The nose of a tractor needs a removable front panel below the hood's edge, 100 a year, that continues the hood's rounded shape, bulging about 265 mm ahead of a steel plate behind it, and stands sun, branches and spray. In heights above the ground and distances from the centre line, the hood's edge runs from 997 mm at the middle to 1,042 at 288 mm out, the deck below lies at 636, and two headlamps fill areas from 70 to 274 mm out and 908 to 1,024 high. A block bonded inside at 918 to 942 mm, 80 mm wide, holds the panel to the plate; a 5 mm cable passes at 988 mm, 20 mm right of the centre, and is fixed at both ends to the hood, which swings up while the panel stays; three camera cables of 7 to 8 mm pass at 745 mm, 180 mm to the right, and at 780 mm, 180 and 220 mm to the left, and cooling air needs at least 25,000 mm² of opening.

This is a large, thin, doubly curved panel in small numbers. I thermoform it from ASA, which keeps its colour in the sun and needs only a one-sided mould. The wall is 3 mm, like a hood skin, and the curvature stiffens it.

After forming, a router cuts the edge and all the openings. The upper edge follows the hood with a gap of about 0.5 mm, and the lamp windows leave 1.5 mm round each lamp. The lamps need more than the hood's edge, because they sit on the steel plate and ASA shrinks about 0.08 mm per metre and degree more than steel. When it is 30 degrees colder than at fitting, a window's outer edge, about 275 mm from the centre line, moves in by 0.66 mm. With a gap of 0.5 mm it would press on the lamp; with 1.5 mm, 0.84 mm stays free. The lower edge ends 6 mm above the deck, so the panel doesn't rub on it.

Air enters through three slots on each side, 20 mm high and 203 to 233 mm long, and one of 176 × 26 mm in the middle. Together they open about 30,000 mm². The strips between the slots are 15 mm high, and a solid strip down the middle joins them. The camera cables run through the slots at their heights.

A slot 7 mm wide passes the 5 mm cable. A closed 7 mm hole would trap it: when the hood swings up, the 5 mm of panel above the hole would hold the cable back, and one of them would tear. So the slot is open at the upper edge and widens there to 15 mm, and the cable lifts out with the hood and finds its way back.

The model, in CadQuery:

```python
"""Grille. The origin lies on the ground under the rear axle; the tractor faces -y, and its left is +x."""

import math
import cadquery as cq

FRAME_TOP = 628
DECK_T = 8
DECK_Z = FRAME_TOP + DECK_T
HOOD_ROWS = [(-1140, 1252, 336, -1140, 0), (-1450, 1245, 336, -1450, 0), (-1750, 1231, 334, -1750, 0), (-2050, 1211, 331, -2040, 0), (-2330, 1184, 326, -2270, 0.05),
             (-2520, 1146, 320, -2390, 0.15), (-2660, 1092, 314, -2455, 0.25), (-2748, 1020, 310, -2490, 0.4), (-2780, 920, 309, -2510, 0.5), (-2788, 780, 309, -2525, 0.55), (-2786, 600, 309, -2540, 0.65)]
HOOD_SECTION = [(0, 1, 1), (0.25, 0.999, 0.985), (0.48, 0.996, 0.94), (0.58, 0.988, 0.9), (0.67, 0.975, 0.86), (0.79, 0.968, 0.79), (0.9, 0.925, 0.66), (0.966, 0.81, 0.47), (0.988, 0.67, 0.33), (1.008, 0.4, 0.17), (1.04, 0, 0)]  # share of width; of height, square and round
HOOD_FOOT = 580
HOOD_WALL = 3
BROW = [(0, 997), (106, 998), (208, 1018), (288, 1042)]  # the hood's front edge
HEADLAMP = [(70, 908, 8), (250, 908, 20), (274, 950, 30), (270, 1024, 6), (205, 1006, 0), (104, 984, 30)]
NOSE_Y = -2520
STOP_LEAD = (-20, 988)
Z = cq.Vector(0, 0, 1)


def both(points):
    """The points, and after them their mirror images in reverse order."""
    return [*points, *((-p[0], *p[1:]) for p in points[::-1] if p[0])]


def outline(points, y):
    """Closed lines through (x, z) or (x, z, corner radius), facing forward at y."""
    corners = []
    for k, p in enumerate(points):
        here = cq.Vector(p[:2])
        if len(p) < 3 or not p[2]:
            corners.append((here, None, here))
            continue
        a, b = ((cq.Vector(q[:2]) - here).normalized() for q in (points[k - 1], points[(k + 1) % len(points)]))
        half = a.getAngle(b) / 2
        leg = p[2] / math.tan(half)
        corners.append((here + a * leg, here + (a + b).normalized() * (p[2] / math.sin(half) - p[2]), here + b * leg))
    last = corners[-1][2]
    sketch = cq.Workplane("XZ", origin=(0, y, 0)).moveTo(last.x, last.y)
    for start, middle, end in corners:
        sketch = sketch.lineTo(start.x, start.y)
        if middle is not None:
            sketch = sketch.threePointArc((middle.x, middle.y), (end.x, end.y))
    return sketch.close()


def oblong(u0, u1, v0, v1, r, y):
    return outline([(u0, v0, r), (u1, v0, r), (u1, v1, r), (u0, v1, r)], y)


def beside(points, gap):
    """The run of points moved to its left by gap; corner radii grow or shrink to match."""
    moved = []
    for k, p in enumerate(points):
        here = cq.Vector(p[:2])
        a = (here - cq.Vector(points[k - 1][:2])).normalized()
        b = (cq.Vector(points[(k + 1) % len(points)][:2]) - here).normalized()
        there = here + Z.cross(a + b) * (gap / (1 + a.dot(b)))
        moved.append((there.x, there.y, p[2] - gap * math.copysign(1, a.cross(b).z) if p[2] else 0))
    return moved


def hood_body(wall):
    """The room under hood and grille, grown by wall: sections that fan forward round the nose."""
    sections = []
    for crown_y, crown_z, half, foot_y, roundness in HOOD_ROWS:
        shares = both([(a, square + roundness * (round_ - square)) for a, square, round_ in HOOD_SECTION[::-1]])
        points = [cq.Vector(a * half, foot_y + h * (crown_y - foot_y), HOOD_FOOT + h * (crown_z - HOOD_FOOT)) for a, h in shares]
        marks = [math.copysign(abs(a) + 1.5 * (1 - h), -a) for a, h, _ in both(HOOD_SECTION[::-1])]
        sections.append(cq.Wire.assembleEdges([cq.Edge.makeSpline(points, parameters=marks)]))
    skin = cq.Workplane(obj=cq.Solid.makeLoft(sections)).faces("%BSPLINE").val()
    if wall:
        u0, u1, v0, v1 = skin._uvBounds()
        out = math.copysign(wall, skin.normalAt((u0 + u1) / 2, (v0 + v1) / 2)[0].z)
        grid = []
        for j in range(49):
            row = [skin.normalAt(u0 + i / 110 * (u1 - u0), v0 + j / 48 * (v1 - v0)) for i in range(111)]
            grid.append([point + normal.normalized() * out for normal, point in row])
        skin = cq.Face.makeSplineApprox(grid, tol=0.05, minDeg=3)
    room = cq.Solid.makeBox(800, 1745, 700, cq.Vector(-400, -2900, HOOD_FOOT + 40))
    return cq.Workplane(obj=min(room.split(skin).Solids(), key=lambda s: s.BoundingBox().xlen))


def hood_skin():
    return hood_body(HOOD_WALL).cut(hood_body(0))


def grille_body():
    edge = BROW[-1][0] - 0.5
    points = both([*((x, z - 0.5) for x, z in BROW[:-1]), (edge, BROW[-1][1] - 1, 12), (edge, 860), (278, 730, 40), (230, DECK_Z + 9, 20), (20, DECK_Z + 6)])
    return outline(points, NOSE_Y - 40).extrude(260)


def grille_windows():
    y = NOSE_Y - 100
    windows = outline(beside(HEADLAMP, -1.5), y).extrude(200)  # the lamps sit on steel, which shrinks less than ASA
    for z, wide in ((700, 215), (735, 235), (770, 245)):
        windows = windows.union(oblong(12, wide, z, z + 20, 9, y).extrude(200))
    return windows.mirror("YZ", union=True).union(oblong(-88, 88, 808, 834, 9, y).extrude(200))


def lead_slot():
    """Open at the upper edge, where it is 15 wide: the cable leaves and returns with the hood."""
    x, z = STOP_LEAD
    points = [(x - 3.5, z - 3.5, 3), (x + 3.5, z - 3.5, 3), (x + 3.5, z + 4.7), (x + 11.5, z + 12.7), (x - 11.5, z + 12.7), (x - 3.5, z + 4.7)]
    return outline(points, NOSE_Y - 100).extrude(200)


result = hood_skin().intersect(grille_body()).cut(grille_windows()).cut(lead_slot())
```
